- Purpose: soften and quieten the touch when a robot's waist runs slowly onto its end stop.
- It lies on a flat steel flank, 21 mm wide radially (115 to 136 mm from the waist's axis) and 16 mm high. There is one flank on each side of the stop's nose, which is 12 mm thick.
- The other side meets a cast lug about 13 mm thick there, which stands about 114 to 134 mm from the waist's axis and covers about 11 mm of the flank's height.
- The waist must move freely to 170° each way; nose and lug would be in line at 180°.
- In a full-force run-on, 1,400 N m at 125 mm gives 11 kN. The steel behind holds this, and this part may be lost.
- Grease and dust are present.
- 600 a year.

The pad has to fit its flank and stay out of the working range. At 21 by 15 mm it nearly fills the flat.

Thickness is set by the angle. With 5 mm of rubber, the inner corner at 115 mm lies 11 mm from the nose's middle and meets a lug face about 6.5 mm from its own. That is 5.5° + 3.2° = 8.7° before the two line up, so first touch comes at about 171°, just past the free range.

Full force would put 11 kN on roughly 200 mm², about 55 MPa. No rubber pad of this size survives that, so it is a cheap wear part for slow touches.

NBR stands the grease. Cutting from 5 mm sheet gives both flat faces at once, ready for bonding, and needs only a simple outline. The 2 mm corners leave no sharp point to start peeling.

The part in CadQuery (millimetres):

```python
"""Stop pad. The origin is the middle of the bonded face: x runs radially, y along the flank's height, z away from the steel."""

import cadquery as cq

STOP_PAD = (21, 15, 5)

result = (
    cq.Workplane("XY")
    .box(*STOP_PAD, centered=(True, True, False))
    .edges("|Z")
    .fillet(2)
)
```
